We need one of the two side walls that guide a breaker's arc from the contacts to the arc chute. It stands on the side of the bypass contact. Lengths count from the chute plates' front edges, heights from the lower arc rail, and widths from the pole's middle plane.

- The two walls leave the arc a passage 6.3 mm wide, centred.
- Across the width, this wall has the room from 3.0 mm (a copper horn) to 5.0 mm (ribs of the cover).
- The upper rail is at height 21.7. The lower one is level to length 8, then climbs at 41 degrees to height 8.
- The fixed contact's back is at length 9.3, and its lower edge at height 12.3.
- Beyond it a plastic shield swings in this wall's plane, down to height 10.3.
- The contacts part at length 12, and the wall must cover the passage from there.
- It faces the arc directly, at each short circuit, and isn't replaced.
- 300,000 a year.

An arc burns within about 3 mm of this wall, so plastic would char and leave a conducting track. I use steatite, pressed and fired, as a flat plate 1.8 mm thick. It stands 0.15 mm from the horn and 0.05 mm from the cover's ribs.

The outline is an L. The upright part, 8.7 mm wide and 21.1 mm high, fills the space between chute and fixed contact. The toe runs on under the contact to length 17.2, about 5 mm past the point where the contacts part. Its lower edge follows the rail's slope. Its upper edge lies at height 9.9, which lets the shield swing past with 0.4 mm to spare.

Fired ceramic shrinks unevenly, so the plate has about 0.3 mm of play at its other edges and needs no grinding. The inner corner of the L has a radius of 1.5 mm, since a sharp one would start a crack. One thickness and no holes let it be pressed in a single stroke.

The part in CadQuery (millimetres):

```python
"""Short liner.

x is the brief's length plus 16.5, and y its height plus 24.
z runs outward from the face toward the arc, which stands 3.15 from the pole's middle plane.
"""

import cadquery as cq

RELEASE_X = 25.8
CHUTE = (6.5, 34.85)
CHUTE_LONG = 20
LINER = 1.8
CHUTE_MOUTH = CHUTE[0] + CHUTE_LONG / 2 + 0.2
CHAMBER_TOP = 45.7


def make_liner(*far_side):
    """Two steatite plates narrow the arc's way from the contacts to the chute; the gas flows back behind them"""
    # corners as (x, y, radius)
    corners = [
        (CHUTE_MOUTH + 0.1, 24.3, 0.5),
        (24.6, 24.3, 1),
        *far_side,
        (CHUTE_MOUTH + 0.1, CHAMBER_TOP - 0.3, 0.5),
    ]
    liner = cq.Workplane("XY").polyline([(x, y) for x, y, _ in corners]).close().extrude(LINER)
    for x, y, radius in corners:
        liner = liner.edges("|Z").edges(cq.selectors.NearestToPointSelector((x, y, LINER / 2))).fillet(radius)
    return liner


result = make_liner(
    (33.7, 32.1, 0.5),
    (33.7, 33.9, 0.5),
    (RELEASE_X - 0.3, 33.9, 1.5),
    (RELEASE_X - 0.3, CHAMBER_TOP - 0.3, 0.5),
)
```
